This part roofs the electronics of a small quadcopter and may carry a battery that presses on its middle with 22 N. It rests on four 6 mm posts at (±12.7, −40.6) and (±6, 39.6) mm from the centre, front toward −y, and M3 screws enter them from above. Propellers of 127 mm turn at its level about (±66.9, ±84.1), and must not touch it. A camera between the front posts tilts about y = −34.6 until its lens looks straight up. An SMA antenna socket is mounted at the rear, and cables are tied nearby. Low mass matters; 3,000 pieces a year.

The propellers set the outline. A front ear of 4.1 mm radius keeps 2.5 mm of wall round its screw hole and clears the propeller by 69.5 − 63.5 − 4.1 = 1.9 mm. A larger ear would use up that gap.

The plate is routed from 2.5 mm carbon fibre and epoxy sheet, filed as phenolic laminate. Over the 80 mm span, 22 N gives a bending moment of 441 N mm. Even if it all fell on the 12 mm of material beside the antenna hole, that would be under 40 MPa against 600. There is strength to spare, so two windows and three chevrons take out mass.

A round notch, 14.4 mm across, lets the lens look up. A 6.5 mm hole takes the antenna socket, and two 2 mm slots take cable ties. Only the upper rim is chamfered, so one set-up finishes the piece before deburring.

CAD program (FreeCAD, mm):

```python
"""Top plate."""

import math
import FreeCAD as App
import Part
from FreeCAD import Vector

TOP_T = 2.5
FRONT = (12.7, -40.6)
REAR = (6, 39.6)
STANDOFF_HOLES = [(side * x, y) for x, y in (FRONT, REAR) for side in (1, -1)]
CLEARANCE_D = 3.2
LEAD_IN = 0.3  # chamfer where a screw enters
EDGE_BREAK = 0.3
TOP_HALF = [(0, -33.4, -7.2), (*FRONT, 4.1), (-94, -25, 110), (63.9, 25, -55), (*REAR, 3.7), -5]  # camera notch, front ear, belly, tail, rear ear, rear notch
ANTENNA_Y, ANTENNA_D = 31.7, 6.5  # SMA bulkhead socket
TIE_SLOT_FROM, TIE_SLOT_TO, TIE_SLOT_W = (3, 7.7), (3.3, 23.4), 2
CHEVRONS = [(5.1, 0.9, -1.7, -4.7), (6.7, -5.2, -9.2, -12.7), (8.2, -11.4, -16.9, -20.6)]  # tip x, tip y, inner and outer apex y
CHEVRON_TIP_R, CHEVRON_INNER_R, CHEVRON_OUTER_R, CHEVRON_FLANK_R = 1, 2.5, 1.5, 18
WINDOW_R = 0.9
WINDOW = [(10.2, -28.3, WINDOW_R), (10, -18.7, WINDOW_R), -25, (5.5, -23, WINDOW_R), -14]


def turned(vector, angle):
    """The vector turned about Z, in degrees."""
    return App.Rotation(Vector(0, 0, 1), angle).multVec(vector)


def blend(before, radius, after):
    """The circle of that radius which touches both its neighbours."""
    start = Vector(*before[:2])
    span = Vector(*after[:2]) - start
    near, far = abs(radius - before[2]), abs(radius - after[2])
    along = (near**2 - far**2 + span.Length**2) / (2 * span.Length)
    aside = math.copysign(math.sqrt(near**2 - along**2), radius)
    way = span * (1 / span.Length)
    centre = start + way * along + turned(way, 90) * aside
    return centre.x, centre.y, radius


def tangent(first, second):
    """Start and end of the line that runs from one circle to the next."""
    span = Vector(*second[:2]) - Vector(*first[:2])
    sine = round((second[2] - first[2]) / span.Length, 12)
    way = turned(span * (1 / span.Length), -math.degrees(math.asin(sine)))
    left = turned(way, 90)
    return Vector(*first[:2]) - left * first[2], Vector(*second[:2]) - left * second[2]


def outline(items):
    """The face inside an outline of tangent arcs and lines."""
    circles = [item if isinstance(item, tuple) else blend(items[k - 1], item, items[(k + 1) % len(items)])
               for k, item in enumerate(items)]
    runs = [tangent(circles[k - 1], circle) for k, circle in enumerate(circles)]
    edges = []
    for circle, (start, end), following in zip(circles, runs, runs[1:] + runs[:1]):
        if (end - start).Length > 0.001:
            edges.append(Part.LineSegment(start, end).toShape())
        chord = following[0] - end
        middle = Vector(*circle[:2]) - turned(chord * (1 / chord.Length), 90) * circle[2]
        edges.append(Part.Arc(end, middle, following[0]).toShape())
    return Part.Face(Part.Wire(edges))


def reflected(items):
    return [(-item[0], item[1], item[2]) if isinstance(item, tuple) else item for item in reversed(items)]


def from_half(half):
    return outline(half + reflected(half[1:-1]))


def chevron(tip_x, tip_y, inner_y, outer_y):
    return from_half([(0, outer_y + CHEVRON_OUTER_R, CHEVRON_OUTER_R), CHEVRON_FLANK_R, (tip_x, tip_y, CHEVRON_TIP_R),
                      -CHEVRON_FLANK_R, (0, inner_y + CHEVRON_INNER_R, -CHEVRON_INNER_R)])


def screw_hole(x, y):
    """Cutters for a through hole, chamfered at the top."""
    radius = CLEARANCE_D / 2
    depth = TOP_T - LEAD_IN
    return [Part.makeCylinder(radius, depth, Vector(x, y, 0)),
            Part.makeCone(radius, radius + LEAD_IN, LEAD_IN, Vector(x, y, depth))]


plate = from_half(TOP_HALF).extrude(Vector(0, 0, TOP_T))
rim = [e for e in plate.Edges if e.BoundBox.ZMin > TOP_T - 0.01]
plate = plate.makeChamfer(EDGE_BREAK, rim)

tie_slot = [(*TIE_SLOT_FROM, TIE_SLOT_W / 2), (*TIE_SLOT_TO, TIE_SLOT_W / 2)]
openings = [outline(items) for half in (WINDOW, tie_slot) for items in (half, reflected(half))]
openings += [chevron(*sizes) for sizes in CHEVRONS]

cutters = [face.extrude(Vector(0, 0, TOP_T)) for face in openings]
cutters.append(Part.makeCylinder(ANTENNA_D / 2, TOP_T, Vector(0, ANTENNA_Y, 0)))
for x, y in STANDOFF_HOLES:
    cutters += screw_hole(x, y)

result = plate.cut(cutters)
Part.show(result)
```
